A benchtop laser gel imager needs a floor that carries its electronics and joins its covers; 250 a year. (x, y, z) are mm from centreline, front and bench.
- Underside z 15, between M8 feet and legs: (±285, 125/530).
- Side panels, M4: (±360, 130/380/630), (±360, 675, 105); walls at x ±373, front flanges from x ±350, y 89. Rear cover above z 131.
- Cast fascia, M4, ±1 scatter: (±330, 88, 29).
- Power supply, M3: (-238.5/-161.5, 421.5/538.5). Controller, M4: (218/346, 565/661). Fan baffle, M4: (-75/95, 598).
- Vent hood, M3: (-180/200, 205/315); 64 m³/h leaves beneath.
- Two 80 mm fans, 64 m³/h each in free air, blow in through filters; screws 71.5 apart: (-40/60, 675, 72). Inlet, 27.5 x 47.5, M3 at ±20: (-280, 675, 75).
- Earth studs, M4: (-225/-200, 675, 60), (±335, 520), (-335, 600).
- Cables tied down along the floor.
- Two people lift 55 kg by the side edges.

The tray holds many neighbours in place and lets the air out. It is 1.5 mm steel, laser-cut, bent and powder coated. The powder must stay off the holes of the five earth studs and the faces round them, since the mains earth passes through the steel.

Each foot and leg clamp the floor between them, so the legs' load passes straight through. The floor is 742 mm wide, 2 mm clear of each panel. The front lip is only 690 mm, to pass between the panels' flanges. Its 6.5 mm holes give the fascia's M4 screws 1.25 mm of play each way.

Thirty-six slots of 50 x 5 mm open 8,800 mm², so 64 m³/h can leave at 2 m/s. To let as much in, each fan draws its air through a 76 mm opening. Bars 2 mm wide and 6 mm apart cross it and keep fingers off the blades when the filter is open; cut from the wall itself, they let the filter lie flat. They leave 3,300 mm²: 32 m³/h passes at 2.7 m/s and loses at most 1.7 × 1.2/2 × 2.7² = 7 Pa. A grille of 49 holes of 6 mm would open only 1,390 mm² and lose about 1.7 × 1.2/2 × 6.4² = 42 Pa, while such a fan holds only some 40 Pa with no flow at all; less than 50 m³/h would get in through both. At half its free flow the fan still gives about 20 Pa. The slots take 4 Pa, which leaves 9 Pa for the filter, so it is to be bought with a mat coarse enough to lose no more at 32 m³/h. Eighteen bridges, 5 mm wide and formed up from the floor, take the cable ties.

Lifting puts 270 N on each side edge, 74 mm outside the legs: 270 × 74/(584 × 1.5²/6) = 91 MPa if the whole depth shares it. Hands load it more locally, so lifting is to be tested.

CAD program (build123d, mm):

```python
"""Tray."""

from build123d import *

UP = (0, 0, 1)
DOWN = (0, 0, -1)
FRONT = (0, -1, 0)
BACK = (0, 1, 0)
BELOW = (Align.CENTER, Align.CENTER, Align.MAX)
CUT = Mode.SUBTRACT
PITCH = {2: 0.4, 3: 0.5, 4: 0.7, 5: 0.8, 8: 1.25, 12: 1}  # metric coarse threads, and M12 x 1
CLEAR = {2: 2.4, 3: 3.4, 4: 4.5, 5: 5.5, 8: 9}  # their clearance holes


def grid(xs, ys, z=0):
    return [(x, y, z) for x in xs for y in ys]


def about(middle, half):
    return middle - half, middle + half


def row(middle, pitch, count):
    return [middle + pitch * (k - (count - 1) / 2) for k in range(count)]


def level(points, z):
    return [(p[0], p[1], z) for p in points]


def shifted(points, x, y, z):
    return [(p[0] + x, p[1] + y, z) for p in points]


def upright(xs, y, zs):
    return [(x, y, z) for x in xs for z in zs]


def facing(points, way=UP, lift=0):
    return [Plane(p, z_dir=way).offset(lift).location for p in points]


class Holes:
    """Like holes: their mouths, diameter and depth, and the way that their face looks."""

    def __init__(self, mouths, d, depth, up=UP, kind="drill", sink=0, bore=()):
        self.mouths, self.d, self.depth, self.up = mouths, d, depth, up
        self.kind = kind  # drill, ream, tap, blind ream or blind tap
        self.sink = sink  # countersink's diameter
        self.bore = bore  # counterbore's diameter and depth

    def places(self, lift=0):
        """Where screws seat, over a piece of the given thickness."""
        return facing(self.mouths, self.up, lift - (self.bore[1] if self.bore else 0))

    def backs(self):
        """Where screws seat that come from the far side."""
        return facing(self.mouths, -Vector(self.up), self.depth)

    def cut(self):
        with Locations(*facing(self.mouths, self.up)):
            Cylinder(self.d / 2, self.depth, align=BELOW, mode=CUT)
            if self.kind == "blind tap":
                Cylinder((self.d - PITCH[self.d]) / 2, self.depth + 2 * PITCH[self.d], align=BELOW, mode=CUT)
            if self.sink:
                Cone(self.d / 2, self.sink / 2, (self.sink - self.d) / 2, align=BELOW, mode=CUT)
            if self.bore:
                Cylinder(self.bore[0] / 2, self.bore[1], align=BELOW, mode=CUT)


DEPTH = 675
BOTTOM = 15
FASCIA_DEPTH = 88
FLOAT_D = 6.5
CONTROLLER_HOLES = grid((-73, 55), about(0, 48))
CONTROLLER_AT = (291, 613)
TRAY_T, TRAY_HALF, TRAY_WALL, TRAY_LIP, TRAY_LIP_HALF = 1.5, 371, 130, 25, 345
FLOOR = BOTTOM + TRAY_T
PANEL_SCREW_X = 360
PANEL_FLOOR_Y = (130, 380, 630)
PANEL_REAR_Z = (105, 160, 335)
FASCIA_X = 330
FASCIA_FOOT_Z = 29
LEGS = grid(about(0, 285), (125, 530))
SUPPLY_AT = (-200, 480)
SUPPLY_HOLES = grid(about(0, 38.5), about(0, 58.5))
INLET_X, INLET_Z, INLET_CUT, INLET_SCREW = -280, 75, (27.5, 47.5), 20  # IEC 60320 C14 module
EARTH_X = (-225, -200)
EARTH_Z = 60
BOND_X = 335
BOND_Y = 520
BOND_REAR = 600
FAN_X = (-40, 60)
FAN_Z = 72
FAN_SCREW = 71.5
FAN_HOLE = 6
GRILLE_D, GRILLE_PITCH, GRILLE_COUNT, GRILLE_BAR = 76, 8, 9, 2  # each fan's opening, and the bars that keep fingers off the blades
BAFFLE_X = (-95, 115)
BAFFLE_Y = 610
BAFFLE_SCREWS = grid(row(sum(BAFFLE_X) / 2, 170, 2), (BAFFLE_Y - 12,))
VENT, VENT_PITCH, VENT_COUNT, VENT_AT = (50, 5), (60, 12), (6, 6), (10, 260)
VENTS = grid(*map(row, VENT_AT, VENT_PITCH, VENT_COUNT))
VENT_HOOD_SCREWS = grid(*map(about, VENT_AT, (190, 55)))
TIE = (22, 5, 3.5)
ROUTES = {  # the tray's bridges for cable ties: x, y and the way that the cable runs
    "supply": grid((-100, 30, 160), (570,)), "fans": grid((120,), (628,)), "stage": grid((240,), (490,), 90) + grid((180, 65, -50, -165, -280), (385,)),
    "front": grid((320,), (490, 360, 230), 90) + grid((240, 110, -20, -140, -260), (165,)),
}
TIES = sum(ROUTES.values(), [])
CONTROLLER_POSTS = shifted(CONTROLLER_HOLES, *CONTROLLER_AT, BOTTOM)
TRAY_HOLES = dict(
    legs=Holes(level(LEGS, BOTTOM), CLEAR[8], TRAY_T, DOWN),
    panels=Holes(grid(about(0, PANEL_SCREW_X), PANEL_FLOOR_Y, BOTTOM), CLEAR[4], TRAY_T, DOWN),
    posts=Holes(CONTROLLER_POSTS, CLEAR[4], TRAY_T, DOWN),
    baffle=Holes(level(BAFFLE_SCREWS, BOTTOM), CLEAR[4], TRAY_T, DOWN),
    hood=Holes(level(VENT_HOOD_SCREWS, BOTTOM), CLEAR[3], TRAY_T, DOWN),
    fascia=Holes(upright(about(0, FASCIA_X), FASCIA_DEPTH, (FASCIA_FOOT_Z,)), FLOAT_D, TRAY_T, FRONT),
    supply=Holes(shifted(SUPPLY_HOLES, *SUPPLY_AT, BOTTOM), CLEAR[3], TRAY_T, DOWN),
    corners=Holes(upright(about(0, PANEL_SCREW_X), DEPTH, PANEL_REAR_Z[:1]), CLEAR[4], TRAY_T, BACK),
    inlet=Holes(upright(about(INLET_X, INLET_SCREW), DEPTH, (INLET_Z,)), CLEAR[3], TRAY_T, BACK),
    earth=Holes(upright(EARTH_X, DEPTH, (EARTH_Z,)), 4, TRAY_T, BACK),
    bonds=Holes(grid((BOND_X, -BOND_X), (BOND_Y,), FLOOR) + [(-BOND_X, BOND_REAR, FLOOR)], 4, TRAY_T),
    fans=Holes([p for x in FAN_X for p in upright(about(x, FAN_SCREW / 2), DEPTH, about(FAN_Z, FAN_SCREW / 2))], FAN_HOLE, TRAY_T, BACK),
)


def bent(plane, thickness, *points):
    """A sheet's section along its middle line."""
    with BuildSketch(plane) as section:
        with BuildLine():
            FilletPolyline(*points, radius=1.5 * thickness)
        trace(line_width=thickness)
    return section.sketch


half, front = TRAY_T / 2, FASCIA_DEPTH
with BuildPart() as tray:
    extrude(bent(Plane.YZ, TRAY_T, (front + 2 * TRAY_T, BOTTOM + half), (DEPTH - half, BOTTOM + half), (DEPTH - half, TRAY_WALL)), TRAY_HALF, both=True)
    extrude(bent(Plane.YZ, TRAY_T, (front + half, BOTTOM + TRAY_LIP), (front + half, BOTTOM + half), (front + TRAY_LIP, BOTTOM + half)), TRAY_LIP_HALF, both=True)
    with BuildSketch(Plane.XY.offset(BOTTOM)):
        with Locations(*VENTS):
            SlotOverall(*VENT)
    extrude(amount=TRAY_T, mode=CUT)
    with BuildSketch(Plane.XZ.offset(-DEPTH)):
        with Locations((INLET_X, INLET_Z)):
            Rectangle(*INLET_CUT)
        with Locations(*grid(FAN_X, (FAN_Z,))):  # the fans' openings, each with a crossbar
            Circle(GRILLE_D / 2)
            Rectangle(GRILLE_D + GRILLE_BAR, GRILLE_BAR, mode=CUT)
        with Locations(*[p for x in FAN_X for p in grid(row(x, GRILLE_PITCH, GRILLE_COUNT), (FAN_Z,))]):
            Rectangle(GRILLE_BAR, GRILLE_D + GRILLE_BAR, mode=CUT)
    extrude(amount=TRAY_T, mode=CUT)
    for holes in TRAY_HOLES.values():
        holes.cut()
    for drop, mode in ((0, Mode.ADD), (TRAY_T, CUT)):  # bridges for cable ties
        with BuildSketch(*[Location((x, y, FLOOR - drop), (0, 0, turn)) * Plane.XZ.location for x, y, turn in TIES]):
            Trapezoid(TIE[0], TIE[2], 45, align=(Align.CENTER, Align.MIN))
        extrude(amount=TIE[1] / 2, both=True, mode=mode)

result = tray.part
```
